A robot charges through two sprung metal contacts, one above the other, that slide in a housing. This lid closes the housing's back and backs up the springs.

Measured from the lid's centre, with x across and y up:
- The contacts are centred at y = ±13 mm. At the end of their 5 mm stroke their tails rest on the lid.
- Each tail carries a terminal with a 9 mm washer and a screw, standing 3.5 mm beyond it. A 4.5 mm wire barrel, 7 mm to the side, points backward. All this must pass.
- Springs 5 mm thick press on the lid at x = ±15 mm on both levels, with up to 2.6 N each.
- The housing is 54 mm wide and has pilot holes for 2.9 mm screws at x = ±20 mm, y = 0. Its gussets rise to y = −28 mm.
- 29.2 V stands between the contacts.

200 lids a year.

Both poles touch this lid, so it must insulate. I cut it from 3 mm acetal sheet by laser; it is flat, and 200 a year needs no tool. All four springs together press with about 10 N, which 3 mm carries without trouble.

The terminals move with the contacts and stand further out than the gap to the lid at full stroke. Each one therefore gets a slot, 22 × 11 mm. It clears the 9 mm washer by 1 mm above and below, and the wire barrel on whichever side it is fitted.

The slot ends at x = 11 mm and the spring begins at 12.5 mm, so the springs keep a solid seat. The outline is 54 × 52 mm with 3 mm corners: as wide as the housing, and 2 mm clear of its gussets. Two 3.4 mm holes take the screws.

CAD program (build123d, mm):

```python
"""Contact lid."""

from build123d import *

CONTACT_ZS = (93, 119)
CLEAR = {3: 3.4, 4: 4.5, 5: 5.5, 6: 6.6, 8: 9}  # ISO 273 medium
HOUSING_W = 54
LID_T = 3
LID_SCREW_X = 20
LID_SLOT = (22, 11)

pitch = CONTACT_ZS[1] - CONTACT_ZS[0]
with BuildPart() as part:
    with BuildSketch():
        RectangleRounded(HOUSING_W, 2 * pitch, 3)
        with GridLocations(0, pitch, 1, 2):
            SlotOverall(*LID_SLOT, mode=Mode.SUBTRACT)
        with GridLocations(2 * LID_SCREW_X, 0, 2, 1):
            Circle(CLEAR[3] / 2, mode=Mode.SUBTRACT)
    extrude(amount=LID_T)

result = part.part
```
